Natural gas at 3.5 in of water column (870 Pa) must leave a fitting as a fine, straight jet worth about 1.3 kW, for the pilot of a griddle. The fitting has an M10x1 internal thread, 13 mm deep. A 1.5 mm steel bracket with a 10.5 mm hole lies against the fitting's face and has to be clamped to it by this part. The air intake begins 22 mm in front of the fitting's face and needs free space before it. Other gas pressures may call for a change of jet on site with a spanner. 1,200 are wanted each year.

The heat input sets the hole. At 870 Pa the gas leaves at about 49 m/s, so 1.05 mm passes 0.87 mm² x 49 x 0.8 = 0.034 l/s, or 1.3 kW.

I turn the part from free-cutting brass, C360, in 14 mm hexagon bar; it drills cleanly at this size. A 5 mm hole from the threaded end stops inside the head, so the fine drill has only about 2.5 mm to go.

The stem is 13 mm long. It passes the bracket and enters the fitting by 11.5 mm, so it can't bottom in the thread. Under the head a relief of 8.4 mm diameter runs for 2 mm, longer than the bracket is thick, so the head pulls the bracket tight. The head is only 6 mm high and leaves 14.5 mm free before the air intake. A 0.8 mm chamfer starts the thread. The thread is parallel, and the head on the bracket doesn't hold gas, so the thread is sealed with compound made for gas. It is kept off the stem's end, so that none gets into the fine hole, and is renewed at each change of jet.

CAD program (CadQuery, mm):

```python
"""Pilot orifice. z = 0 is under the head, 1.5 mm in front of the fitting's face; the gas leaves towards +Z."""

import math
import cadquery as cq

DRILL_POINT = 118
PILOT_JET = 1.05
JET_AF, JET_HEAD, JET_L, JET_BORE, JET_RELIEF, JET_CHAMFER = 14, 6, 13, (5, 15), (8.4, 2), 0.8
M10F = (10, 1)


def drill(d, span):
    """A blind hole up the z axis that ends in the drill's point."""
    point = d / 2 / math.tan(math.radians(DRILL_POINT / 2))
    return (
        cq.Workplane("XZ")
        .polyline([(0, span[0]), (d / 2, span[0]), (d / 2, span[1]), (0, span[1] + point)])
        .close()
        .revolve(360, (0, 0, 0), (0, 1, 0))
    )


d = PILOT_JET

shank = (
    cq.Workplane("XY", origin=(0, 0, -JET_L))
    .circle(M10F[0] / 2)
    .extrude(JET_L - JET_RELIEF[1])
    .faces("<Z")
    .edges()
    .chamfer(JET_CHAMFER)
)
relief = cq.Workplane("XY", origin=(0, 0, -JET_RELIEF[1])).circle(JET_RELIEF[0] / 2).extrude(JET_RELIEF[1])
head = (
    cq.Workplane("XY")
    .transformed(rotate=(0, 0, 30))
    .polygon(6, JET_AF / math.cos(math.pi / 6))
    .extrude(JET_HEAD)
)

result = (
    shank.union(relief)
    .union(head)
    .cut(drill(JET_BORE[0], (-JET_L, JET_BORE[1] - JET_L)))
    .cut(cq.Workplane("XY").circle(d / 2).extrude(JET_HEAD))
)
```
